At the rear of a measuring machine's table, an end plate carries a motor, belts, a damper and the machine's socket. This part encloses them.

- Datum: the table's right edge x 0, its rear face y 0, its top z 0.
- End plate: y 0 to 10, x -158 to 87, z -212 to -4.
- Two 4 mm pins stand on its top edge at x -135 and -25, y 5. A perforated strip, glued under this part's top, hangs on them.
- M4 threads in its lower edge, x -45 and 55, y 5.
- Inside: a damper reaches y 92 at x 26, z -85; a belt wheel reaches x -161 and y 82 near z -135.
- Socket: 43 mm wide and 72 mm high, at x 50, z -148, reached from behind.
- The bridge's cover passes above at z 5.
- Visible and often touched; 200 a year.

A large, light shell at 200 a year suits vacuum forming: one hollow tool, and ABS in its final colour, so there is no painting.

The walls are drawn 3 mm thick throughout, but a 3 mm sheet won't give that. The shell has about 2.4 times the area of its mouth, so such a sheet would thin to about 1.2 mm on average, and further in the far corners. It must be formed from 6 mm sheet, with a plug assist to spread the thinning, which leaves about 2.5 mm on average. The rim stays thicker than that, so its inside must be routed down to 3 mm over the first 15 mm at top and bottom, where the strip and the end plate's lower edge need the room.

The back is 96 mm deep at top and bottom, and the walls bulge by 12 mm at mid-height. A flat back would leave 1 mm behind the damper; the bulge leaves about 12 mm, and gives the belt wheel room at the side. It also stiffens the walls. Side walls have 1.2° of draft, which lets the shell out of the tool. The upright corners have a 30 mm radius at their ends, and the top and bottom edges 9 mm.

The top is at z 3, so the bridge's cover passes about 2 mm above it. The open side stops 0.2 mm short of the stone. Two M4 screws underneath keep it on its pins. A window of 52 x 90 mm is routed round the socket, with at least 4 mm all round for a plug.

The model, in build123d:

```python
"""Rear cap."""

import functools
import math
from typing import NamedTuple
from build123d import *

UP, DOWN, RIGHT, LEFT, BACK, FRONT = (Vector(v) for v in ((0, 0, 1), (0, 0, -1), (1, 0, 0), (-1, 0, 0), (0, 1, 0), (0, -1, 0)))
CUT = Mode.SUBTRACT
COARSE = {3: 0.5, 4: 0.7, 5: 0.8, 6: 1, 8: 1.25, 10: 1.5, 12: 1.75, 16: 2, 20: 2.5}
CLEARANCE = {3: 3.4, 4: 4.5, 5: 5.5, 6: 6.6, 8: 9}
COUNTERBORE = {3: 6.5, 4: 8, 5: 10, 6: 11, 8: 15}
REAM_RUN_OUT = 1.6  # the drill goes so much deeper than the reamer


class Holes(NamedTuple):
    """A pattern of like holes: their mouths, the way they open, and their finished size."""

    spots: list
    out: Vector
    d: float
    depth: float
    kind: str = "drill"  # drill, tap or ream
    blind: bool = False
    sink: tuple = ()  # counterbore or spot face over the mouth: diameter, height
    fine: float = 0

    @property
    def pitch(self):
        return self.fine or COARSE[self.d]

    def seats(self, lift=0, frame=Location()):
        """A place over each mouth, with z pointing out of the hole."""
        return [frame * Plane(Vector(spot) + self.out * lift, z_dir=self.out).location for spot in self.spots]

    def moved(self, frame):
        """The same holes, in the coordinates in which this piece stands at frame."""
        return self._replace(spots=[point(frame, spot) for spot in self.spots], out=way(frame, self.out))

    def clear(self, thick, sunk=0):
        """The holes for these screws in a piece of that thickness, with the heads sunk so deep."""
        sink = (COUNTERBORE[self.d], sunk) if sunk else ()
        return Holes([Vector(spot) + self.out * (thick - sunk) for spot in self.spots], self.out, CLEARANCE[self.d], thick - sunk, sink=sink)

    def facing(self, d, depth, kind="tap", blind=True):
        """The holes in the piece that lies against these mouths."""
        return Holes(self.spots, -self.out, d, depth, kind, blind)

    def first(self):
        return self._replace(spots=self.spots[:1])


def tapped(spots, out, d, depth, blind=True, **more):
    return Holes(spots, out, d, depth, "tap", blind, **more)


def point(frame, spot):
    return (frame * Pos(Vector(spot))).position


def way(frame, direction):
    return point(frame, direction) - frame.position


def between(piece_frame, other_frame):
    """Where the first frame stands, seen from the second."""
    return other_frame.inverse() * piece_frame


def axes(origin, x, z):
    return Plane(Vector(origin), x_dir=x, z_dir=z).location


TABLE_W = 780
TABLE_L = 990
TABLE_Z = 800
TABLE = Pos(0, 0, TABLE_Z)  # front left corner of the work surface
RAIL = TABLE * Pos(TABLE_W, 0, 0)  # front end of the guide edge
PLATE = 10
COVER = 3
DRAFT = 3
NOSE_DRAFT = 1.2
LEAN, NOSE_LEAN = (math.tan(math.radians(draft)) for draft in (DRAFT, NOSE_DRAFT))
EASE = 0.2  # a formed cover's play at its rim, and round what it slips over
COVER_SEAT = COVER + 1.5 * EASE
CAP_SEAT, END_CAP_SEAT = (wall + (PLATE / 2 + 3.8) * lean for wall, lean in ((COVER, NOSE_LEAN), (COVER_SEAT, LEAN)))  # a screw's head on a leaning wall
TIGHT = 0.02  # a press fit
NOSE_TOP, NOSE_BOTTOM, NOSE_X, NOSE_BULGE, NOSE_DEPTH = 3, -215, (-168, 92), 12, 96
REAR_CAP_PLAN = (((NOSE_X[0], NOSE_DEPTH), 30), ((NOSE_X[1], NOSE_DEPTH), 30))
SLOT = 8  # from the table's right edge to the dust band, a flat bar whose end is screwed onto the end plate
BAND_X = (SLOT, 48)
BAND_Z = -10
Y_PLATE_TOP = -4
HOOK_PINS = (-135, -25)
HOOK_PIN = (4, 10)
SOCKET = RAIL * axes((50, TABLE_L + PLATE, -148), UP, BACK)
SOCKET_WINDOW = (52, 90)


def y_plate_edges(y):
    """The holes in an end plate's edges: for the dust band, for the cap's screws, and for its pins."""
    return (tapped([(x, y, BAND_Z) for x in (BAND_X[0] + 9, BAND_X[1] - 9)], UP, 4, 9), tapped([(x, y, NOSE_BOTTOM + COVER) for x in (-45, 55)], DOWN, 4, 9),
            Holes([(x, y, Y_PLATE_TOP) for x in HOOK_PINS], UP, HOOK_PIN[0] - TIGHT, HOOK_PIN[1], "ream", True))


REAR_BAND_HOLES, REAR_CAP_HOLES, REAR_PINS = y_plate_edges(TABLE_L + PLATE / 2)
TRIM_R = 8


def hole_cutter(d, depth, pitch, blind, sink):
    r, core = d / 2, (d - pitch) / 2
    mouth = [(0, sink[1]), (sink[0] / 2, sink[1]), (sink[0] / 2, 0), (r, 0)] if sink else [(0, 0.3), (r, 0.3)]
    run_out = [(r, -depth), (core, -depth), (core, -depth - 3 * pitch)] if pitch else [(r, -depth)]
    end = [*run_out, (0, run_out[-1][1] - core * math.tan(math.radians(31)))] if blind else [(r, -depth - 0.3), (0, -depth - 0.3)]
    with BuildPart() as cutter:
        turned(*mouth, *end)
    return cutter.part


def drill(*patterns):
    for holes in patterns:
        depth = holes.depth + REAM_RUN_OUT * (holes.kind == "ream" and holes.blind)
        cutter = hole_cutter(holes.d, depth, holes.pitch if holes.kind == "tap" else 0, holes.blind, holes.sink)
        with Locations(*holes.seats()):
            add(cutter, mode=CUT)


def outline(plane, corners, radius=0, inset=0):
    """A polygon with one radius, or one for each corner."""
    radii = radius if isinstance(radius, (list, tuple)) else [radius] * len(corners)
    area = sum(a[0] * b[1] - b[0] * a[1] for a, b in zip(corners, [*corners[1:], corners[0]]))
    with BuildSketch(plane) as sketch:
        Polygon(*(corners if area > 0 else corners[::-1]), align=None)
        for r in sorted(set(radii) - {0}):
            fillet([sketch.vertices().sort_by_distance((*corner, 0))[0] for corner, own in zip(corners, radii) if own == r], r)
        if inset:
            offset(amount=-inset)
    return sketch.sketch


def turned(*profile, mode=Mode.ADD):
    revolve(outline(Plane.XZ, profile), Axis.Z, mode=mode)


def at_y(y):
    return Plane.XZ.offset(-y)


def span(width, middle=0):
    return middle - width / 2, middle + width / 2


def rectangle(x, y):
    return [(x[0], y[0]), (x[1], y[0]), (x[1], y[1]), (x[0], y[1])]


def crowned(sections, axis, wall, radius, open_sides):
    """A loft between two flat ends, whose edges are rounded except where the cover is open."""
    with BuildPart() as body:
        loft(sections)
        if wall:
            for face in (body.faces().sort_by(axis)[0], body.faces().sort_by(axis)[-1]):
                split(bisect_by=Plane(face.center(), z_dir=face.normal_at()).offset(-wall), keep=Keep.BOTTOM)
        ends = body.faces().sort_by(axis)
        fillet([edge for face in (ends[0], ends[-1]) for edge in face.edges() if not open_sides(edge.center())], radius - wall)
    return body.part


@functools.cache
def y_cap_body(plan, mouth, wall=0):
    inward = math.copysign(1, mouth)
    corners = [(NOSE_X[0] - abs(mouth) * NOSE_LEAN, mouth), *((x + (x in NOSE_X) * math.copysign(y * NOSE_LEAN, -x), y) for (x, y), _ in plan), (NOSE_X[1] + abs(mouth) * NOSE_LEAN, mouth)]
    radii = [0, *(r for _, r in plan), 0]
    sections = []
    for z, bulge, tilt in ((NOSE_BOTTOM, 0, -NOSE_DRAFT), ((NOSE_BOTTOM + NOSE_TOP) / 2, NOSE_BULGE, 0), (NOSE_TOP, 0, NOSE_DRAFT)):
        with BuildSketch(Pos(0, -inward * PLATE, z) * Rot(inward * tilt, 0, 0) * Pos(0, inward * PLATE, 0)) as section:
            add(outline(Plane.XY, corners, radii))
            if bulge != wall:
                offset(amount=bulge - wall, kind=Kind.INTERSECTION)
        sections.append(section.sketch)
    return crowned(sections, Axis.Z, wall, 9, lambda p: p.Y / mouth > 0.6)


def rear_cap_body(wall=0):
    return y_cap_body(REAR_CAP_PLAN, -25, wall)


REAR_CAP = RAIL * Pos(0, TABLE_L, 0)
REAR_CAP_SEATS = REAR_CAP_HOLES.moved(between(RAIL, REAR_CAP)).clear(CAP_SEAT)


def socket_window():
    at = between(SOCKET, REAR_CAP).position
    return outline(at_y(NOSE_DEPTH / 2), rectangle(span(SOCKET_WINDOW[0], at.X), span(SOCKET_WINDOW[1], at.Z)), TRIM_R)


with BuildPart() as cap:
    add(rear_cap_body())
    add(rear_cap_body(COVER), mode=CUT)
    split(bisect_by=at_y(EASE), keep=Keep.BOTTOM)
    extrude(socket_window(), NOSE_DEPTH, dir=BACK, mode=CUT)
    drill(REAR_CAP_SEATS)

result = cap.part
```
